In each pole of a 40.5 kV vacuum circuit breaker, a coil spring presses the contacts together. This part passes the levers' push from a cross-bar into that spring.

- Spring: 40 mm outside, 7.5 mm wire. Its end stands 8.46 mm from the cross-bar's flat, which is 19.6 mm high and 25.6 mm wide.
- A plain 12 mm rod runs through spring, seat and cross-bar, and slides 4 mm at each operation.
- Force: about 3 kN, an estimate; 10,000 operations.
- Two lever plates stand 26 mm apart, one on each side of the rod. With the breaker open, their edges reach past the flat towards the spring: 4.8 mm at 10 mm above the rod's axis, and 6.1 mm at 14.5 mm above it.
- Dry indoor air.
- 1,500 a year.

All the faces are round about the rod, so the seat is turned from free-cutting steel bar in one clamping and zinc-plated.

- A pilot of 24 mm, 5 mm long, centres the spring, whose bore is 25 mm.
- The flange is 39 mm across and 3.5 mm thick, and carries all but the outer 0.5 mm of the end coil.
- A boss of 22 mm passes between the lever plates, with 2 mm to spare on each side. It is 5 mm high and so fills the distance to the cross-bar. About 220 mm² of it bears on the flat: 3,000 / 220 = 14 N/mm².
- The flange's rim has a bevel 5 mm wide and 3 mm deep on the lever side. A square rim would stand 5 mm from the flat, where the open levers reach 6.1 mm, and they would strike it. A bevel only 3 mm wide is too narrow: it starts 16.5 mm from the axis, which at the plates' inner faces is 10.2 mm up, and there the levers reach 4.9 mm and miss the flange by only 0.1 mm. The plates' side play and the tolerance of their edges use that up. At 5 mm wide it starts 14.5 mm from the axis, which is 6.4 mm up; there the levers reach 3.9 mm, which leaves 1.1 mm.
- The bore of 12.2 mm slides on the rod.

The model, in CadQuery:

```python
"""Spring seat. z = 0 is the spring's end, and z points along the rod to the cross-bar."""

import cadquery as cq

T3 = 3.04
BIG_CONICAL = (29, 13, 3)
POLE_Z = 825
STEM_END = 350
STEM_WASHER = (*BIG_CONICAL[:2], 3.5)  # outside, bore and fitted height of a washer beyond the spring's far end
LEVER_FOOT = (430, POLE_Z)
TRUNNION_LONG = 20
SEAT_BORE = 12.2
FOIL_T = 8
SEAT_T = 3.5
BEVEL_WIDE, BEVEL_DEEP = 5, 3  # on the flange's rim, clear of the open levers
SPRING_X, CONTACT_SPRING = STEM_END + FOIL_T + STEM_WASHER[2] + T3, (40, 7.5, 47)  # outside, wire, fitted length

outside, wire, fitted = CONTACT_SPRING
seat = (
    cq.Workplane("XY", origin=(0, 0, -5))
    .circle((outside - 2 * wire - 1) / 2)
    .extrude(5)
    .faces("<Z").edges().chamfer(0.5)
    .faces(">Z").workplane()
    .circle((outside - 1) / 2)
    .extrude(SEAT_T - BEVEL_DEEP)
    .faces(">Z").workplane()
    .circle((outside - 1) / 2)
    .workplane(offset=BEVEL_DEEP)
    .circle((outside - 1) / 2 - BEVEL_WIDE)
    .loft(ruled=True)
    .faces(">Z").workplane()
    .circle(22 / 2)
    .extrude(LEVER_FOOT[0] - TRUNNION_LONG / 2 - SPRING_X - fitted - SEAT_T)
    .faces(">Z").edges().chamfer(0.5)
    .faces(">Z").workplane()
    .hole(SEAT_BORE)
)

result = seat
```
